- Post that holds a drone's battery deck above its body; four per aircraft, 12,000 a year.
- Stands between two flat plates whose facing sides are 20 mm apart.
- An M3 screw enters from below by 6.5 mm and another from above by 4.2 to 6 mm, both on the post's axis.
- A circuit board's corner comes to 2.8 mm from the axis.
- The deck presses down with 89 N in a hard manoeuvre. Assume one post may take it all.
- Used outdoors, and light.

At 12,000 a year a plain round post from bar suits an automatic lathe. It is 6061-T6, 5 mm in diameter and 20 mm long, anodised black. That leaves 0.3 mm to the board's corner.

Both ends are tapped M3 to a depth of 8 mm, so the longer screw, at 6.5 mm, never bottoms. The two threads leave 4 mm in the middle, which is drilled through at 2.5 mm, so chips and anodising fluid can drain.

At the threads the ring between 3 and 5 mm has 12.6 mm², and 89 N puts 7 MPa on it. Strength is no issue; the diameter follows from having 1 mm of wall round the thread. The outer edges have 0.3 mm chamfers, so no burr keeps the ends off the plates. Both ends are alike, and the fitter can't insert it the wrong way up.

The model, in CadQuery:

```python
"""Standoff."""

import cadquery as cq

STANDOFF_D, STANDOFF_L = 5, 20
M3 = 3
M3_CORE = 2.5
STANDOFF_THREAD = 8
LEAD_IN = 0.3
length = STANDOFF_L

post = (
    cq.Workplane("XZ")
    .polyline([
        (M3 / 2, 0),
        (STANDOFF_D / 2 - LEAD_IN, 0),
        (STANDOFF_D / 2, LEAD_IN),
        (STANDOFF_D / 2, length - LEAD_IN),
        (STANDOFF_D / 2 - LEAD_IN, length),
        (M3 / 2, length),
        (M3 / 2, length - STANDOFF_THREAD),
        (M3_CORE / 2, length - STANDOFF_THREAD),
        (M3_CORE / 2, STANDOFF_THREAD),
        (M3 / 2, STANDOFF_THREAD),
    ])
    .close()
    .revolve(360, (0, 0, 0), (0, 1, 0))
)

result = post
```
